Near the top of a crawler's mast we want two points for tying light lashings, one on each side, so that loose cable and gear stay put on the road and on the beach.

The mast is an upright aluminium tube of 35 mm outside diameter. Heights are from the ground: a bracket below ends at 1160 mm, and the masthead fitting above begins at 1263 mm. The part slides on from the top before that fitting is mounted, and its height and direction should be adjustable. Cords are up to 6 mm thick and pull with no more than 50 N. It gets spray, sun and full immersion. Twelve a year, so no tooling please.

With so small a load, one flat plate round the tube is enough. It is laser-cut from 12 mm 6061-T6, then drilled and tapped, and anodised for the sea.

The plate is 92 x 56 mm, with 16 mm corner radii that don't catch cords. Its 35.3 mm bore slides over the mast by hand. The two eyes are 8.5 mm, for a 6 mm cord with room to thread it, and stand 32 mm either side of the mast's axis. That leaves about 10 mm of metal both inside and outside each eye.

An M6 set screw through the rear edge clamps the plate at any height and angle. The 12 mm thickness leaves 3 mm above and below its thread, and the thread is about 10 mm long. Only this screw's grip holds the plate up, which suits 50 N lashings but not lifting.

CAD program (build123d, mm):

```python
"""Mast cleat. The origin is on the mast's axis at the plate's underside, not on the ground; z points up and +y to the rear."""

import math
from functools import cache
from build123d import *

MAST_D = 35
MAST_BORE = MAST_D + 0.3
CLEAT_T = 12
DOWN = (Align.CENTER, Align.CENTER, Align.MAX)


def ring(radius, count, start=0):
    return [(radius * math.cos(a), radius * math.sin(a)) for a in (math.radians(start + 360 * k / count) for k in range(count))]


def facing(point, out, x_dir=None):
    """A place whose z axis points along out."""
    return Plane(origin=point, z_dir=out, x_dir=x_dir).location


def on_top(points, z):
    return [Pos(x, y, z) for x, y in points]


def drill(places, d, depth):
    with Locations(*places):
        Cylinder(d / 2, depth, align=DOWN, mode=Mode.SUBTRACT)


HUB_R = 28  # half width of what is clamped on the mast


@cache
def make_mast_cleat():
    with BuildPart() as cleat:
        with BuildSketch():
            RectangleRounded(92, 2 * HUB_R, 16)
        extrude(amount=CLEAT_T)
        Hole(MAST_BORE / 2)
        drill(on_top(ring(32, 2), CLEAT_T), 8.5, CLEAT_T)  # lashing eyes
        drill([facing((0, HUB_R, CLEAT_T / 2), (0, 1, 0))], 6, HUB_R)  # M6 set screw
    return cleat.part


result = make_mast_cleat()
```
